The litter box of a cleaning robot needs a lid that a cleaner takes off by hand over the bin.

Positions are from the outer rear right corner of the box's rim, x forward and y left, heights from the rim, in mm:

1. The rim is 142.5 long and 63 wide outside, with walls 3 thick. The outer corners have a radius of 7, the rear left one 47.5.
2. While the fan runs, the box is 1.1 kPa below the room. Leaks at the rim cost suction.
3. A filter 16 thick and 112 high, with a foam edge, stands across the box from x 116 to 132, on a floor 116.5 below the rim. Under the lid its top is 5 below the rim, and air must not slip over it.
4. The robot's own cover leaves 12.5 above the rim.
5. Neighbouring tanks stand close, so the lid may not reach beyond the rim.
6. It comes off with dusty or wet fingers, without tools.
7. 2,000 a year.

The fan itself holds this lid down: 1.1 kPa on about 75 cm² is 8 N. It therefore needs no latch, only a good seal.

It is a 3 mm ABS plate with the outline of the rim. A skirt 2 mm thick reaches 5 mm into the box and stands 2 mm inside the walls. A foam strip of 3 mm is squeezed into that gap. It seals, and holds the lid by friction when the fan is off.

Across the box, at x 124, a rib 2 mm thick reaches down 5 mm to the top of the filter and closes the way over it. From the box's floor to the rib there are 116.5 - 5 = 111.5 mm, so the filter's foam edge is squeezed by 0.5 mm and seals. The rib has no gap to spare, so a filter that is too tall would lift the lid. One that is too short would let air slip over it, so the filter must be ordered no lower than 112.

For the fingers an upright grip, 50 mm long and 2 mm thick, stands 8 mm above the plate. Its top is 11 mm above the rim and clears the robot's cover by 1.5 mm. The lid is moulded with its parting on the face that meets the rim.

CAD program (CadQuery, mm):

```python
"""Dust lid. The rim's outer rear right corner lies at x = -132.5, y = 54.5, as the origin is the robot's; z = 0 is the rim."""

import cadquery as cq

THIN = 2  # small mouldings
THICK = 3  # the lid's plate and the box's walls
NOTCH_X, NOTCH_W, NOTCH_R = -135, 120, 50  # recess that the box stands in: rear end, half width and corner radius
DUST = (54.5, NOTCH_W - 2.5, 10)
FOAM_GAP = 2
LID_SKIRT = 5
FAN_Y = 86


def box_outline(y0, y1, front, inset=0):
    """The outline of the box's rim, or a line that lies inside it by the inset."""
    x, r, small = NOTCH_X + 2.5 + inset, NOTCH_R - 2.5 - inset, max(7 - inset, 1.5)
    y0, y1, front = y0 + inset, y1 - inset, front - inset
    return (
        cq.Workplane("XY")
        .moveTo(x + small, y0)
        .lineTo(front - small, y0)
        .tangentArcPoint((front, y0 + small), relative=False)
        .lineTo(front, y1 - small)
        .tangentArcPoint((front - small, y1), relative=False)
        .lineTo(x + r, y1)
        .tangentArcPoint((x, y1 - r), relative=False)
        .lineTo(x, y0 + small)
        .tangentArcPoint((x + small, y0), relative=False)
        .close()
    )


FILTER_X = (-16.5, -0.5)

# z = 0 lies on the box's rim
plate = box_outline(*DUST).extrude(THICK, taper=2)
skirt = (
    box_outline(*DUST, THICK + FOAM_GAP)
    .extrude(-LID_SKIRT, taper=2)
    .cut(box_outline(*DUST, THICK + FOAM_GAP + THIN).extrude(-LID_SKIRT, taper=-2))
)

grip = (
    cq.Workplane("XY", origin=(-55, FAN_Y, THICK))
    .placeSketch(cq.Sketch().rect(50, THIN).vertices().fillet(0.9))
    .extrude(11 - THICK, taper=1)
)

middle, inset = sum(FILTER_X) / 2, THICK + FOAM_GAP + 1
rib = (  # it closes the way over the filter
    cq.Workplane("XY", origin=(middle, (DUST[0] + DUST[1]) / 2, 0))
    .rect(2, DUST[1] - DUST[0] - 2 * inset)
    .extrude(-LID_SKIRT, taper=2)
)

result = plate.union(skirt).union(grip).union(rib)
```
